This bent pipe carries a monitor's water, 40 L/s at up to 1.0 MPa, from the pan swivel to the tilt side. 150 a year, outdoors.

Datum: the upright pan axis meets a level axis running right. At 140 right a bend is welded on, 73 outside and 65 bore.

The lower end turns in the swivel. Heights from the datum:
- Bearings, 70 bore: −153 to −143 and −99 to −89, a gear wheel of the same bore between
- Ring nut M70 × 1.5: −161 to −153
- Water seal at −170, for a 68 mm surface in a 68.2 bore
- Wiper at −83, on 80 mm
- Key 3 × 3 × 25, centred at −125, 285 degrees anticlockwise from aft, seen from above

A grip with a 25 mm stem sits crosswise, 56 above the datum.

Recoil of 1.6 kN acts 114 ahead and 132 below, aft and 30 to 85 degrees down.

Bend, swivel end and grip lug in one piece leave no joint to hold water or recoil, so it is an investment casting in 304 round a ceramic core. The bend has a radius of 50.

The wall is 4, outside 73 and bore 65, matching the next bend. Pressure puts 8 MPa in it. Recoil is worst at 41 degrees down, square to its lever of 174 from the corner: it twists the leg by 1,600 × 0.174 = 279 N m, and bends it at the weld by 1,600 × 0.140 = 224 N m. On 14,200 mm³, and twice that in torsion, this is 16 MPa of bending and 10 MPa of shear, or 23 MPa together, so load alone would allow a thinner wall.

The lower end is cast with stock and turned outside only: 68 nose with a lead-in for the seal, M70 thread, 70 seat, 76 collar for the upper bearing, 80 land for the wiper. To leave metal under thread and key, the bore narrows to 62 there and widens again above.

A cone rises from the bend to a 38 mm lug, 30 long, reamed 25 for the grip.

CAD program (CadQuery, mm):

```python
"""Gooseneck. The origin is the datum, with x aft, y right and z up; the swivel end's own heights count from NECK_RISE = 129 below it."""

import cadquery as cq

EDGE = 0.5  # lead-in chamfer of turned pieces
STEP_EDGE = 0.3  # the same on the 1 mm steps
PAN_Z = 549
PAN_POSE = -15
BORE, NECK_D = 65, 73
GOOSE_Z = 678
GOOSE_BEND = 50
GOOSE_LEG = 140
GRIP_Z = 734
GRIP_SEAT = 25
LUG_D = 38
LUG_Y = (-3, 27)
RIM_D = 114
SWIVEL_BEARING = (70, 90, 10, 77)
SWIVEL_BEARINGS_Z = (-24, 30)
SPIGOT_NOSE = 68
SPIGOT_TIP = -46.5
SPIGOT_THREAD_Z = -34
COLLAR_D = 76
SPIGOT_TOP = 58
NOSE_LEAD = (66.6, 3)  # eases the nose into the water ring: diameter at the tip, length
WIPER_LAND, SPIGOT_BORE, SPIGOT_BLEND, CAST_STOCK = 80, 62, 5, 1.5  # each spigot is cast on its elbow, and turned outside only
WHEEL_KEY, WHEEL_KEY_L, WHEEL_KEY_Z = (3, 3, 1.8), 25, 4  # DIN 6885
WHEEL_KEY_AT = 270
COVER_TOP = 50
KEY_SEAT_AT = WHEEL_KEY_AT - PAN_POSE

COLLAR_Z = SWIVEL_BEARINGS_Z[1] + SWIVEL_BEARING[2]
NECK_RISE = GOOSE_Z - PAN_Z
GRIP_RISE = GRIP_Z - GOOSE_Z


def turned(*points):
    """A piece revolved about Z, from (diameter, z) corners."""
    return (
        cq.Workplane("XZ")
        .polyline([(d / 2, z) for d, z in points])
        .close()
        .revolve(360, (0, 0, 0), (0, 1, 0))
    )


def keyseat(d, key, length):
    """The seat for a key that lies along Z on the +x side of a shaft."""
    return cq.Workplane("YZ").workplane(offset=d / 2 - key[2]).slot2D(length, key[0], 90).extrude(key[1])


def spigot():
    """The turned end: seal nose, thread, seat for bearings and wheel, collar and the wiper's land."""
    tip_d, lead = NOSE_LEAD
    seat_d = SWIVEL_BEARING[0]
    return turned(
        (0, SPIGOT_TIP),
        (tip_d, SPIGOT_TIP),
        (SPIGOT_NOSE, SPIGOT_TIP + lead),
        (SPIGOT_NOSE, SPIGOT_THREAD_Z),
        (seat_d - 2 * STEP_EDGE, SPIGOT_THREAD_Z),
        (seat_d, SPIGOT_THREAD_Z + STEP_EDGE),
        (seat_d, COLLAR_Z),
        (COLLAR_D - 2 * STEP_EDGE, COLLAR_Z),
        (COLLAR_D, COLLAR_Z + STEP_EDGE),
        (COLLAR_D, COLLAR_Z + 1),
        (WIPER_LAND - 2 * EDGE, COLLAR_Z + 1),
        (WIPER_LAND, COLLAR_Z + 1 + EDGE),
        (WIPER_LAND, SPIGOT_TOP + SPIGOT_BLEND),
        (0, SPIGOT_TOP + SPIGOT_BLEND),
    )


def cast_land():
    """The band on a casting's neck from which collar and land are turned."""
    d = WIPER_LAND + 2 * CAST_STOCK
    return turned((0, COLLAR_Z - SPIGOT_BLEND), (NECK_D, COLLAR_Z - SPIGOT_BLEND), (d, COLLAR_Z), (d, SPIGOT_TOP - SPIGOT_BLEND), (NECK_D, SPIGOT_TOP), (0, SPIGOT_TOP))


def spigot_core(past):
    """The waterway through a spigot; it widens into the elbow's."""
    return turned((0, SPIGOT_TIP - past), (SPIGOT_BORE, SPIGOT_TIP - past), (SPIGOT_BORE, SWIVEL_BEARINGS_Z[1]), (BORE, COVER_TOP), (BORE, SPIGOT_TOP), (0, SPIGOT_TOP))


def spigot_stock(key_at):
    """What lathe and mill take off a casting to leave its spigot and key seat."""
    seat = (
        keyseat(SWIVEL_BEARING[0], WHEEL_KEY, WHEEL_KEY_L)
        .rotate((0, 0, 0), (0, 0, 1), key_at)
        .translate((0, 0, WHEEL_KEY_Z))
    )
    return (
        cq.Workplane("XY", origin=(0, 0, SPIGOT_TIP - 2 * CAST_STOCK))
        .circle(RIM_D / 2)
        .extrude(SPIGOT_TOP - SPIGOT_TIP + 2 * CAST_STOCK)
        .cut(spigot())
        .union(seat)
    )


def neck_body(d, start, past=0):
    """From a height in the pan swivel, up and round to the leg's end."""
    path = (
        cq.Workplane("YZ")
        .moveTo(0, start - NECK_RISE)
        .lineTo(0, -GOOSE_BEND)
        .tangentArcPoint((GOOSE_BEND, 0), relative=False)
        .lineTo(GOOSE_LEG + past, 0)
        .wire()
    )
    return (
        cq.Workplane("XY", origin=(0, 0, start - NECK_RISE))
        .circle(d / 2)
        .sweep(path, transition="transformed")
    )


def neck_outside():
    lug_mid = sum(LUG_Y) / 2
    post = cq.Solid.makeCone(26, 13, GRIP_RISE - 2, cq.Vector(0, lug_mid, -10), cq.Vector(0, 0, 1))
    lug = cq.Workplane("XZ", origin=(0, lug_mid, GRIP_RISE)).cylinder(LUG_D[1] - LUG_D[0] if isinstance(LUG_D, tuple) else LUG_Y[1] - LUG_Y[0], LUG_D / 2)
    return (
        neck_body(NECK_D, SPIGOT_TIP - CAST_STOCK)
        .union(post)
        .union(lug)
        .faces("%CONE")
        .edges("not %LINE")
        .fillet(2)
        .union(cast_land().translate((0, 0, -NECK_RISE)))
    )


def neck_waterway(past):
    return neck_body(BORE, SPIGOT_TOP, past).union(spigot_core(past).translate((0, 0, -NECK_RISE)))


grip_hole = cq.Workplane("XZ", origin=(0, 0, GRIP_RISE)).cylinder(2 * GOOSE_LEG, GRIP_SEAT / 2)

result = (
    neck_outside()
    .cut(neck_waterway(1))
    .cut(spigot_stock(KEY_SEAT_AT).translate((0, 0, -NECK_RISE)))
    .cut(grip_hole)
)
```
